A name plate sits on the front of a drum, where the audience can see it. It lies on a cylinder of 403 mm diameter, centred over a 9 mm hole in the drum's covering, which it must hide. A vent tube passes through its centre, 7.1 mm in outside diameter with an 11 mm rim, and clamps the plate to the drum. Other fittings leave it free height for 84 mm above and 90 mm below the tube, and about 70 mm to each side. It carries no load, but must not swing round or corrode from sweat. One goes on each of 5,000 drums a year.

Thin brass suits a small plate that is stamped, bent and painted: it forms easily and does not rust where the black paint is scratched. At 0.4 mm it lies close to the drum.

The outline is an ellipse 53 mm wide and 29 mm high. That leaves 21 mm of face on each side of the tube's rim for the name.

The 7.5 mm hole slips over the tube with 0.2 mm a side, and the rim overlaps the plate by 1.75 mm all round. The hole is well inside the outline, so one compound die can blank and pierce it.

The plate is curved to the drum. Over its width the curve is 26.5² / 403 = 1.7 mm deep, so it beds on the cylinder and resists turning, though only one tube holds it.

The part in OpenSCAD (millimetres):

```openscad
// Badge.

$fn = 96;

DRUM_R = 201.5;
DEPTH = 404;
WALL = 5;
BADGE_W = 53;
BADGE_H = 29;
BADGE_T = 0.4;
VENT_HOLE = 7.5;

// The drum as a fitting sees it, for the hollow of its back.
module drum(r = DRUM_R) {
    translate([0, 0, -DRUM_R])
        rotate([90, 0, 0])
            cylinder(r = r, h = DEPTH, center = true, $fn = 720);
}

module badge() {
    difference() {
        intersection() {
            linear_extrude(height = 2 * WALL, center = true)
                difference() {
                    scale([1, BADGE_H / BADGE_W])
                        circle(d = BADGE_W, $fn = 192);
                    circle(d = VENT_HOLE);
                }
            drum(DRUM_R + BADGE_T);
        }
        drum();
    }
}

badge();
```
